An infrared range sensor looks out through the glossy black front panel of a cleaning robot. It needs a cover that hides it, lets its light through and keeps splashes out.

- Opening in the panel: about 36.5 mm square with 7 mm corners, widening outward by 0.65 degrees a side. A notch about 8.5 mm wide and 0.7 high in its upper edge, right through panel and rim, is free for use.
- The panel is 3 mm ABS and slightly curved; the cover follows its surface.
- A rim round the opening stands 2 mm proud of the panel.
- It is bonded in from the front.
- The sensor's beam must pass without being bent or scattered.
- Wiped daily with cleaner, and knocked by trolleys.
- 2,000 a year.

The beam decides most of this. Outer and inner faces run parallel along the panel's curve, so the window is equally thick everywhere and doesn't act as a lens. A pane cut from flat sheet would not follow the surface, so it is moulded in a polished cavity.

The material is polycarbonate, tinted so that it looks black but passes infrared. It also takes knocks better than acrylic. But bare polycarbonate scratches easily, and alkaline cleaners attack it. Daily wiping would dull a bare face until it scatters the beam, so the outer face gets a clear UV-cured acrylic hard coat before the window is bonded in. The coat passes infrared and is only about 0.01 mm thick, so the fit stays the same. The edges are masked while it is sprayed, because the adhesive holds better on bare polycarbonate.

The window is 4.4 mm thick: the panel's 3 mm and 1.4 more. Its face therefore stays 0.6 mm below the rim, which meets a trolley first. The edges taper with the opening, so it goes in from the front, with 0.13 mm all round for adhesive. Nothing in the opening stops it, so a jig must set its depth while that cures. The gate is on the upper edge, where the notch clears what is left of it. The notch also leaves a gap about 8.5 mm wide and 0.8 high, right through the panel, which would let splashes in. So the adhesive is a two-part polyurethane paste, which doesn't run out of a gap this high. It fills the notch too, flush with the window's face.

CAD program (CadQuery, mm):

```python
"""Left sensor window, built at its place on the robot: x = 0 on the drive axle with the nose toward -x, left toward -y, z up from the floor. The "band" is the black front panel."""

import math
import cadquery as cq

WALL = 3
EDGE_DRAFT = 0.65
HALF_WIDTH = 250  # at the body's lower edge, SKIRT_Z
SIDE_LEAN = 0.9  # degrees
SKIRT_Z = 42
SLOT_ROOF_Z = 264
BAND_TOP_Z = 681
BAND_INSET = 7
FRONT_SEAM = ((-307, SLOT_ROOF_Z), (-280, BAND_TOP_Z))
NOSE_LINE = ((-456, SLOT_ROOF_Z), (-410, BAND_TOP_Z))
NOSE_PLAN = ((0, 0), (0, 110), (0, 210), (18, 247), (80, 248), (140, 250))
EYE_AT, EYE_SIZE, EYE_PROUD = (150, 652), (36, 36, 7), 1.4  # side sensor windows: (y, z); wide, high, corner


def tan(degrees):
    return math.tan(math.radians(degrees))


def line_x(line, z):
    (x0, z0), (x1, z1) = line
    return x0 + (x1 - x0) * (z - z0) / (z1 - z0)


def flank(z):
    """Half the body's width at a height."""
    return HALF_WIDTH - (z - SKIRT_Z) * tan(SIDE_LEAN)


def stations(plan, count=24):
    """Even steps round an end, from the left seam to the right: share of the reach, share of the width, outward normal."""
    curve, (deep, wide) = cq.Edge.makeBezier([cq.Vector(*p) for p in plan]), plan[-1]
    spots = [(curve.positionAt(k / count), curve.tangentAt(k / count)) for k in range(count)]
    half = [(1 - p.x / deep, p.y / wide, t.y, t.x) for p, t in spots] + [(0, 1, 0, 1)]
    return [(f, -g, nx, -ny) for f, g, nx, ny in half[:0:-1]] + half


def rail(z, inset):
    """Points round the nose at a height, inset from the skin."""
    return [
        (
            line_x(FRONT_SEAM, z) * (1 - f) + line_x(NOSE_LINE, z) * f + nx * inset,
            flank(z) * g - ny * inset,
        )
        for f, g, nx, ny in stations(NOSE_PLAN)
    ]


def nose(inset):
    """The solid nose in front of the seam, inset from the skin."""
    low, high = rail(SLOT_ROOF_Z, inset), rail(BAND_TOP_Z, inset)
    steps = list(range(len(low)))
    return (
        cq.Workplane("XY", origin=(0, 0, SLOT_ROOF_Z))
        .spline(low, parameters=steps)
        .close()
        .workplane(offset=BAND_TOP_Z - SLOT_ROOF_Z)
        .spline(high, parameters=steps)
        .close()
        .loft(ruled=True)
    )


def eye_opening(side):
    wide, high, corner = EYE_SIZE
    grow = 0.45
    outline = cq.Sketch().rect(wide + grow, high + grow).vertices().fillet(corner + grow / 2)
    return (
        cq.Workplane("YZ", origin=(-410, side * EYE_AT[0], EYE_AT[1]))
        .placeSketch(outline)
        .extrude(40, taper=EDGE_DRAFT)
    )


def make_left_sensor_window():
    """Polycarbonate that passes infrared. Its outer face is hard-coated; its edges stay bare for the adhesive, which also fills the gate's notch."""
    return (
        eye_opening(-1)
        .intersect(nose(BAND_INSET - EYE_PROUD))
        .cut(nose(BAND_INSET + WALL))
    )


result = make_left_sensor_window()
```
